Please design the tray for two 18650 cells in a desktop robot car, lying side by side in series. Cells are 18.4 mm in diameter and 65 to 70 mm long, and children change them by hand.

Datum: the deck's top face and the tray's centre, x across the cells, y along them, mm. Two M3 countersunk screws at (0, ±13) hold the tray. Screw heads overhead come down to 37.6, and cells leave sideways toward -x. Neighbours begin at x = +21.5 and y = ±44. Toward -x, two screw heads, 3.8 across and 1.7 high, stand on the deck at (-21, ±7.5), and the tray's edge must clear them.

Contacts are 0.3 thick with 11.5 discs, fixed by 2.5 tubular rivets that grip 1.4 of wall. One link joins both cells, centres 19.8 apart; its spring's short rivet leaves a roll behind it, 3.1 across and 0.6 high. At the other end, two tags each take a 1.3 lead 9.7 from the rivet. Each cell has a conical spring (free 11, solid 1.4, 1.45 N/mm) facing a rivet head 0.6 high.

10,000 a year.

Spring travel sets the length. With 73.3 mm between the end walls, the contacts leave a 70 mm cell 2.1 mm of spring, above its solid 1.4, at 13 N. A 65 mm cell still gets about 6 N.

ABS suits the moulding and lets the 1.3 mm side walls flex. Four lips reach 0.55 mm over the cells; the walls spring aside as a cell goes in. The walls stop 16.2 mm above the deck, so a cell lifted over them reaches 34.6 mm and passes under the screw heads. A scallop 10 mm deep in each side lets a fingertip under the cell.

The springs try to bow the tray. Besides the two screw feet, four small feet near the end walls pass that bending to the deck.

The tags point down at 45° to lead holes 6.1 mm apart, with a divider between them against shorts. A 3.2 mm hole takes the short rivet's roll and centres the link. The holes in the end walls need two slides.

CAD program (build123d, mm):

```python
"""Cell holder."""

from math import cos, radians, sin, tan
from build123d import *

UP = (Align.CENTER, Align.CENTER, Align.MIN)
CUT = Mode.SUBTRACT
SIDES = (1, -1)  # left, right
DRAFT, SHUT_OFF = 1, 3  # degrees; SHUT_OFF where a mould's halves close on each other
M3_HOLE = 3.2
GRID = 2.54
PLAY = 0.2
CELL_D = 18.4
CELL_PITCH = 19.8
HOLDER_X, HOLDER_W, HOLDER_LENGTH, HOLDER_H, HOLDER_CORNER = -31, 41.5, 76.5, 18.8, 3.5
HOLDER_WALL, HOLDER_END, HOLDER_FOOT, HOLDER_FOOT_D = 1.3, 1.6, 1.2, 9
HOLDER_FILLET, DIVIDER_FILLET = 0.8, 0.4  # inside the end walls, and at the dividers' roots
HOLDER_SIDE_H, HOLDER_SLOT, HOLDER_SLOT_DROP, HOLDER_EDGE = 15, (2.4, 7), 2.5, 0.9
HOLDER_SCALLOP, SCALLOP_SLOPE, SCALLOP_R = (30, 10), 70, 8  # a fingertip gets under the cell
CORNER_FEET, CORNER_FOOT_D = (31, 67), 3  # close to the end walls, so that the deck keeps the springs from bowing the holder
HOLDER_HOLES, DIVIDER_W, DIVIDER_H, DIVIDER_GAP, LINK_GAP = 26, 1.5, 13, 36, 5
LIP_PITCH, LIP_LENGTH, LIP_GRIP, LIP_LAND, LIP_TIP, LIP_ROOT = 42, 8, 0.55, 0.3, 3.3, 1.5  # tip and root count from the cell's axis
HOLDER_FLOOR, HOLDER_RIM = HOLDER_FOOT + HOLDER_WALL, HOLDER_FOOT + HOLDER_SIDE_H
CELL_Z = HOLDER_FLOOR + CELL_D / 2
CONTACT_Y = HOLDER_LENGTH / 2 - HOLDER_END
EYELET_D = 2.5
EYELET_HOLE = EYELET_D + PLAY
EYELET_RING_D = 8.4
EYELET_RING = 0.2
PILOT_HOLE = 3.2
TAG_LENGTH = 9.7
TAG_ANGLE = 45
LEAD_HOLE = 1.6
LEAD_PITCH = CELL_PITCH - 2 * TAG_LENGTH * cos(radians(TAG_ANGLE))
LEAD_Z = CELL_Z - TAG_LENGTH * sin(radians(TAG_ANGLE))


def row(ways, pitch=GRID, y=0):
    return [((k - (ways - 1) / 2) * pitch, y) for k in range(ways)]


HOLDER_SCREWS = [(HOLDER_X, s * HOLDER_HOLES / 2) for s in SIDES]


def holder_pocket():
    """The room between the walls."""
    lean = tan(radians(DRAFT))
    with BuildPart() as pocket:
        with BuildSketch(Plane.XY.offset(HOLDER_FLOOR)):
            Rectangle(HOLDER_W - 2 * HOLDER_WALL - 2 * (HOLDER_RIM - HOLDER_FLOOR) * lean, 2 * CONTACT_Y - CELL_D * lean)
        extrude(amount=HOLDER_H, taper=-DRAFT)
        fillet(pocket.edges().group_by(Axis.Z)[0].filter_by(Axis.Y), HOLDER_CORNER - HOLDER_WALL)
        ends = pocket.faces().sort_by(Axis.Y)
        fillet([edge for end in (ends[0], ends[-1]) for edge in end.edges().sort_by(Axis.Z)[:-1]], HOLDER_FILLET)
    return pocket.part


def holder_side_relief():
    """What lies above the side walls, with the scallop for a fingertip."""
    with BuildPart() as relief:
        with BuildSketch(Plane.YZ) as outline:
            with Locations((0, HOLDER_RIM)):
                Trapezoid(2 * (CONTACT_Y + (HOLDER_RIM + HOLDER_H - CELL_Z) * tan(radians(DRAFT))), HOLDER_H, 90 - DRAFT, rotation=180, align=(Align.CENTER, Align.MAX))
                Trapezoid(*HOLDER_SCALLOP, SCALLOP_SLOPE, rotation=180, align=(Align.CENTER, Align.MIN))
            fillet(outline.vertices().group_by(Axis.Y)[0], SCALLOP_R)
        extrude(amount=HOLDER_W, both=True)
    return relief.part


def under_lips():
    """The room under the four lips, down through the floor, from where the mould forms them"""
    wall, tip, root, top = HOLDER_W / 2 - HOLDER_WALL - PLAY / 4, (CELL_PITCH + CELL_D) / 2 - LIP_GRIP, CELL_Z + LIP_ROOT, CELL_Z + LIP_TIP
    shut = top * tan(radians(SHUT_OFF))
    side = [(wall + root * tan(radians(DRAFT / 2)), 0), (wall, root), (tip, top), (tip - 1, top), (tip - 1 - shut, 0)]
    with BuildPart() as room:
        with BuildSketch(Plane.XZ):
            Polygon(*side, align=None)
            mirror(about=Plane.YZ)
        extrude(amount=HOLDER_LENGTH / 2, both=True)
        with BuildSketch(Plane.YZ):
            with Locations(row(2, LIP_PITCH)):
                Trapezoid(LIP_LENGTH + 2 * PLAY + 2 * shut, top, 90 - SHUT_OFF, align=(Align.CENTER, Align.MIN))
        extrude(amount=HOLDER_W, both=True, mode=Mode.INTERSECT)
    return room.part


top, lean = HOLDER_FOOT + HOLDER_H, tan(radians(DRAFT))
wall, tip = HOLDER_W / 2 - HOLDER_WALL, (CELL_PITCH + CELL_D) / 2 - LIP_GRIP
pocket, relief, windows = holder_pocket(), holder_side_relief(), under_lips()
with BuildPart() as holder:
    with BuildSketch(Plane.XZ) as section:
        side = [(HOLDER_W / 2 - HOLDER_SIDE_H * lean, HOLDER_FOOT), (HOLDER_W / 2, HOLDER_RIM), (HOLDER_W / 2 - (top - HOLDER_RIM) * lean, top)]
        Polygon(*side, *[(-x, z) for x, z in side[::-1]], align=None)
        fillet(section.vertices().group_by(Axis.Y)[0] + section.vertices().group_by(Axis.Y)[-1], HOLDER_CORNER)
    extrude(amount=HOLDER_LENGTH / 2, both=True)
    fillet(holder.edges().group_by(Axis.Y)[0] + holder.edges().group_by(Axis.Y)[-1], HOLDER_EDGE)
    add(pocket, mode=CUT)
    add(relief, mode=CUT)
    # lips that reach over the cells; the side walls spring aside as a cell goes in
    for y, _ in row(2, LIP_PITCH):
        with BuildSketch(Plane.XZ.offset(y)):
            Polygon((tip, CELL_Z), (wall + PLAY, CELL_Z), (wall + PLAY, HOLDER_RIM), (wall, HOLDER_RIM), (tip, CELL_Z + LIP_TIP + LIP_LAND), align=None)
            mirror(about=Plane.YZ)
        extrude(amount=LIP_LENGTH / 2, both=True)
    add(windows, mode=CUT)
    # dividers: one runs into the end wall between the two terminals, and the other lets the link pass
    for start, end in ((DIVIDER_GAP / 2, CONTACT_Y + HOLDER_END / 2), (LINK_GAP - CONTACT_Y, -DIVIDER_GAP / 2)):
        with BuildSketch(Plane.XY.offset(HOLDER_FLOOR)):
            with Locations((0, (start + end) / 2)):
                Rectangle(DIVIDER_W, end - start)
        extrude(amount=DIVIDER_H, taper=DRAFT / 2)
        flanks = holder.faces().filter_by(lambda face: face.bounding_box().size.X < 2 * DIVIDER_W and abs(face.normal_at().Z) < 0.1)
        flanks = flanks.filter_by_position(Axis.X, -DIVIDER_W, DIVIDER_W).filter_by_position(Axis.Y, start, end)
        roots = flanks.edges().filter_by(lambda edge: edge.center().Z < HOLDER_FLOOR + HOLDER_FILLET or abs(edge.center().Y) > CONTACT_Y - HOLDER_FILLET)
        fillet(roots, DIVIDER_FILLET)
    # feet, countersunk for ISO 10642 M3
    with GridLocations(0, HOLDER_HOLES, 1, 2):
        Cylinder(HOLDER_FOOT_D / 2, HOLDER_FOOT, align=UP)
    with GridLocations(*CORNER_FEET, 2, 2):
        Cylinder(CORNER_FOOT_D / 2, HOLDER_FOOT, align=UP)
    with Locations([(0, y, HOLDER_FLOOR) for _, y in HOLDER_SCREWS]):
        CounterSinkHole(M3_HOLE / 2, 3.36, 4, 90)
    # end walls: eyelet holes and the rings round them; at -y a slot and the link's pilot hole, at +y a hole for each lead
    for s, holes, size in ((1, [(-CELL_PITCH / 2, CELL_Z)], PILOT_HOLE), (-1, row(2, LEAD_PITCH, LEAD_Z), LEAD_HOLE)):
        end = Plane.XZ.offset(s * HOLDER_LENGTH / 2)
        with BuildSketch(end):
            with Locations(row(2, CELL_PITCH, CELL_Z)):
                Circle(EYELET_HOLE / 2)
            with Locations(holes):
                Circle(size / 2)
            if s > 0:
                with Locations((0, CELL_Z - HOLDER_SLOT_DROP)):
                    Rectangle(*HOLDER_SLOT)
        extrude(amount=-s * (HOLDER_END + 0.5), mode=CUT)
        with BuildSketch(end):
            with Locations(row(2, CELL_PITCH, CELL_Z)):
                Circle(EYELET_RING_D / 2)
        extrude(amount=-s * EYELET_RING, mode=CUT)

result = holder.part
```
